Eight flat brass tabs stand in a row at 7.4 mm pitch on a regulator's circuit board, and this block holds them upright and apart through wave soldering and in service. From the board's face, each tab has a body 7.8 mm wide up to 5.2 mm, then a blade 6.35 x 0.8 mm up to 15 mm, with its faces towards its neighbours and small barbs 0.5 to 1.7 mm above the body; the top 8 mm must stay free for a receptacle, pushed on or pulled off with 80 N. Resin will surround the block to a height of 4 mm, neighbouring tabs may differ by 520 V in damp, oily air, and the room on the board is 59 x 11.4 mm, centred on the row; 20,000 a year, rated V-0.

Glass-filled nylon, PA6-GF30 V0, withstands brief soldering heat and is tough enough for barbs to bite into. The block is moulded, 56 x 10.6 mm and 7 mm high, which leaves the 8 mm of blade free and puts its top 3 mm above the resin.

Tabs enter from below. Each body sits in a pocket under a 1.8 mm roof, and the blade passes a 6.35 x 0.8 mm slot with a funnel at its mouth. A pulled tab is stopped by its body under the roof.

Hollows between the pockets keep the walls at about 1 to 1.4 mm, so the block cools evenly. Two grooves 0.8 mm deep between neighbouring tabs lengthen the path for leakage current over a dirty surface. They run out through both long sides of the block: if they were only 8 mm long in its width of 10.6 mm, the current could pass round their ends in 7.1 mm, where 520 V in such air asks for about 8.3 mm (IEC 60664-1, pollution degree 3, material group III). The path from tab to tab is 6.6 + 4 x 0.8 = 9.8 mm across the grooves, and about 10.3 mm down the block's side and under their open ends. Pockets, slots and grooves all lie along the pull, so a two-part mould makes them.

The model, in CadQuery:

```python
"""Terminal base."""

import cadquery as cq

DRAFT = 1
RIB_DRAFT = 0.5
TABS = 8
TAB_PITCH = 7.4
TAB_W = 6.35
TAB_T = 0.8
TAB_SHOULDER = 7.8
BASE_L, BASE_W, BASE_H, BASE_ROOF = 56, 10.6, 7, 1.8
POCKET_W, HOLLOW_W, POCKET_L, POCKET_R = 2.3, 2.7, TAB_SHOULDER + 0.7, 0.5
FUNNEL = 0.4
GROOVE, GROOVE_PITCH, GROOVE_DEEP = (1.6, BASE_W + 2), 3, 0.8  # lengthen the creepage path; run out through both long sides


def make_terminal_base():
    base = (
        cq.Workplane("XY")
        .placeSketch(cq.Sketch().rect(BASE_L, BASE_W).vertices().fillet(0.6))
        .extrude(BASE_H, taper=RIB_DRAFT)
        .faces(">Z")
        .edges()
        .fillet(0.4)
    )

    groove_points = [
        ((i - (TABS - 2) / 2) * TAB_PITCH + side * GROOVE_PITCH / 2, 0)
        for i in range(TABS - 1)
        for side in (-1, 1)
    ]
    grooves = (
        cq.Workplane("XY", origin=(0, 0, BASE_H))
        .placeSketch(cq.Sketch().push(groove_points).rect(*GROOVE).reset().vertices().fillet(0.4))
        .extrude(-GROOVE_DEEP, taper=DRAFT)
    )

    # A pocket for each tab's shoulder and a core between neighbours
    pocket_sketch = (
        cq.Sketch()
        .rarray(TAB_PITCH, 1, TABS, 1)
        .rect(POCKET_W, POCKET_L)
        .reset()
        .rarray(TAB_PITCH, 1, TABS - 1, 1)
        .rect(HOLLOW_W, POCKET_L)
        .reset()
        .vertices()
        .fillet(POCKET_R + 0.2)
    )
    pockets = (
        cq.Workplane("XY")
        .placeSketch(pocket_sketch)
        .extrude(BASE_H - BASE_ROOF, taper=DRAFT)
        .faces(">Z")
        .edges()
        .fillet(POCKET_R)
    )

    # the tab's barbs bite into the slot's ends
    slots = cq.Workplane("XY").rarray(TAB_PITCH, 1, TABS, 1).rect(TAB_T, TAB_W).extrude(BASE_H)

    funnels = (
        cq.Workplane("XY", origin=(0, 0, BASE_H - BASE_ROOF - 0.1))
        .rarray(TAB_PITCH, 1, TABS, 1)
        .rect(TAB_T + 2 * FUNNEL, TAB_W)
        .extrude(FUNNEL, taper=45)
    )
    return base.cut(grooves).cut(pockets).cut(slots).cut(funnels)


result = make_terminal_base()
```
